- Clamps two 3 x 22 mm switches to a gripper's narrow side. Datum: rear edge and mid-height of that side face; y ahead, z up, heights outwards.
- Head: M1.6 threads at y 4.8, z ±5.6, for screws 5 mm long. A rib, 7 mm wide and 1.75 high, runs to y 6.3.
- Switches lie along y at height 2.05, z ±1.75, and leave to the rear. A rubber pad pushes each outwards with about 7 N.
- Jaw: a body 7.16 mm wide comes out to height 1.05 between y 6.8 and 9.9, and wider rails from y 9.95. It carries two 3.2 mm screw heads at y 8.2, z ±1.75, out to height 5.
- Users should see the switches' position.
- Stay within the head's 15 mm thickness and 7 mm of height.
- 2,000 a year, indoors.

Clear polycarbonate shows the switches and stands the steady push of the pad. At 2,000 a year a two-plate mould pays if it needs no slides, so every hollow opens toward the head or straight away from it, and the sides have 1 degree of draft.

The holder is 14.6 mm high, 9.5 long and 4.8 thick. A channel 7.4 mm wide and 2.8 deep passes over the rib, and two 3 mm troughs in its floor locate the switches, with 1.25 mm of wall outside them. The feet beside the channel stand on the head, so the pad, not the screws, sets the clamping force.

A 7.9 mm gap in front lets the jaw and its screw heads pass between two legs, with about 0.35 mm at each side of the jaw and ahead of the legs. The screws clamp 3.4 mm of plastic, which leaves 1.6 mm in the thread. Their heads lie in open notches, just below the outer face.

The model, in CadQuery:

```python
"""Sensor holder. The origin is the brief's datum, with heights along x; y runs to the rear here, so places ahead are negative."""

from math import radians, tan
import cadquery as cq

SIDES = (1, -1)
HEAD_W = 22.5
GUIDE_FLOOR = -6.3
SENSOR_D, SENSOR_X, SENSOR_Z = 3, 13.3, 1.75
HOLDER_T, HOLDER_H, HOLDER_REAR, HOLDER_FRONT = 4.8, 14.6, -0.1, -9.6
HOLDER_CORNER, HOLDER_BEVEL, DRAFT = 1.6, 1.1, 1
CHANNEL_W, CHANNEL_DEPTH, CHANNEL_CORNER = 7.4, 2.8, 0.5
GAP_W, GAP_CORNER = 7.9, 0.6  # between the holder's legs, where the jaw's screws run
HOLDER_SCREW_Y, HOLDER_SCREW_Z = -4.8, 5.6
HOLDER_HOLE_D, HOLDER_NOTCH_W, HOLDER_GRIP = 1.8, 3.4, 3.4  # for ISO 7045 M1.6, tightened to 0.03 N m


def section_at(y):
    """The x-z plane at y; it extrudes ahead, toward -y."""
    return cq.Workplane("XZ", origin=(0, y, 0))


def holder_hollows(run_out=1):
    """What is open toward the head: the channel with its troughs, the gap for the jaw and its screws, and the screw holes."""
    top = CHANNEL_W / 2 - CHANNEL_DEPTH * tan(radians(DRAFT))
    gap_length = GUIDE_FLOOR - HOLDER_FRONT + GAP_CORNER + run_out
    gap = (
        cq.Workplane("YZ", origin=(0, GUIDE_FLOOR - gap_length / 2, 0))
        .placeSketch(cq.Sketch().rect(gap_length, GAP_W).vertices().fillet(GAP_CORNER))
        .extrude(HOLDER_T, taper=DRAFT)
    )
    channel_length = HOLDER_REAR + run_out - HOLDER_FRONT
    channel = (
        section_at(HOLDER_REAR + run_out)
        .polyline([(0, -CHANNEL_W / 2), (CHANNEL_DEPTH, -top), (CHANNEL_DEPTH, top), (0, CHANNEL_W / 2)])
        .close()
        .extrude(channel_length)
        .edges("|Y")
        .edges(">X")
        .fillet(CHANNEL_CORNER)
    )
    troughs = (
        section_at(HOLDER_REAR + run_out)
        .pushPoints([(SENSOR_X - HEAD_W / 2, side * SENSOR_Z) for side in SIDES])
        .circle(SENSOR_D / 2)
        .extrude(channel_length)
    )
    screw_holes = (
        cq.Workplane("YZ")
        .pushPoints([(HOLDER_SCREW_Y, side * HOLDER_SCREW_Z) for side in SIDES])
        .circle(HOLDER_HOLE_D / 2)
        .extrude(HOLDER_GRIP)
    )
    return gap.union(channel).union(troughs).union(screw_holes)


outline = (
    cq.Sketch()
    .rect(HOLDER_REAR - HOLDER_FRONT, HOLDER_H)
    .vertices("<X")
    .fillet(HOLDER_CORNER)
)
holder = (
    cq.Workplane("YZ", origin=(0, (HOLDER_REAR + HOLDER_FRONT) / 2, 0))
    .placeSketch(outline)
    .extrude(HOLDER_T, taper=DRAFT)
    .faces(">X")
    .edges("not >Y")
    .chamfer(HOLDER_BEVEL)
)
notches = (
    cq.Workplane("YZ", origin=(HOLDER_GRIP, 0, 0))
    .pushPoints([(HOLDER_SCREW_Y, side * HOLDER_H / 2) for side in SIDES])
    .slot2D(HOLDER_H - 2 * HOLDER_SCREW_Z + HOLDER_NOTCH_W, HOLDER_NOTCH_W, 90)
    .extrude(HOLDER_T)
)

result = holder.cut(notches).cut(holder_hollows())
```
